Dishes and glasses ride on the upper tray of a restaurant robot, which brakes at up to 1.2 m/s²; this part keeps them from sliding and rattling, and keeps spills from running down the mast. It lies on a flat plate inside a rim of 402 x 352 mm with 48 mm corners, whose top is 17 mm above the plate. The mast, 80 mm wide with 3 mm corners, enters through the middle of the front side. Its back face stands 28 mm behind the rim's front inner face at plate level, and leans rearward by 5 degrees. The rim's front stops 2 mm short of the mast on each side, and the plate stands 0.5 mm clear of it. The load is 10 kg, and the tray is wiped many times a day. Plan for 500 a year.

Braking asks for a friction of 1.2 / 9.81 = 0.12, which soft foam gives easily, wet or dry. I choose closed-cell EVA, bonded to the plate, so that drinks stay on top.

It is 8 mm thick: soft under glasses, with 9 mm of rim still standing above it to stop a sliding dish. It is 401 x 351 mm, 0.5 mm short of the rim, so it drops in flat.

Round the mast a gap would let drinks through. The notch is therefore 79.6 mm wide, 0.2 mm too tight on each side. Its rear edge overlaps the mast by 0.2 mm at the mat's upper face, where the lean brings the mast closest; a die cuts straight down, so the lower edge stands slightly clear. Alone, this would not keep spills off the mast: a die holds only about 0.5 mm in foam this thick, more than the 0.2 mm of overlap, and drinks could run off the mat's front edge through the rim's two 2 mm gaps. I therefore have the joint sealed. Before the tray goes on the mast, a foam plug 5 mm deep closes the hollow rim's open end on each side, so that no sealant is lost in it. Once the tray is on, an elastic sealant that sticks to EVA and paint fills both gaps from the plate to the rim's top, and runs on round the notch as a 4 mm fillet. To take the tray off, this bead is cut, and it is renewed afterwards. One stroke of a steel-rule die makes the whole outline.

CAD program (CadQuery, mm):

```python
"""Upper tray mat. Its underside lies at z = 0 and its front is -y; y = 0 is 124 mm behind the rim's front inner face."""

import math
import cadquery as cq

BOX_Z = 226
FLOOR_T = 4
FLOOR_TOP = BOX_Z + FLOOR_T
UPPER_Z = 950
TRAY_W = 426
TRAY_REAR = 240
UPPER_FRONT = -136
RIM_R = 60
RIM_W = 12
PLATE_T = 3
MAT_T = 8
GASKET_HUG = 0.2
MAST_Y = -199
MAST_LEAN = 5
MAST_W = 80
MAST_D = 40
FOOT_T = 4
tan = lambda degrees: math.tan(math.radians(degrees))
cos = lambda degrees: math.cos(math.radians(degrees))
mast_front = lambda z: MAST_Y + (z - FLOOR_TOP - FOOT_T) * tan(MAST_LEAN)
mast_back = lambda z: mast_front(z) + MAST_D / cos(MAST_LEAN)

inset = RIM_W + 0.5
gap = -GASKET_HUG  # a tray's mat hugs the mast; sealant closes the joint once the tray is on
half, back = MAST_W / 2 + gap, mast_back(UPPER_Z + PLATE_T + MAT_T) + gap
start = UPPER_FRONT - 10

mast_notch = (
    cq.Workplane("XY")
    .center(0, (start + back) / 2)
    .rect(2 * half, back - start)
    .extrude(MAT_T)
    .edges("|Z")
    .fillet(3)
)

mat = (
    cq.Workplane("XY")
    .center(0, (UPPER_FRONT + TRAY_REAR) / 2)
    .rect(TRAY_W - 2 * inset, TRAY_REAR - UPPER_FRONT - 2 * inset)
    .extrude(MAT_T)
    .edges("|Z")
    .fillet(RIM_R - inset)
    .cut(mast_notch)
)

result = mat
```
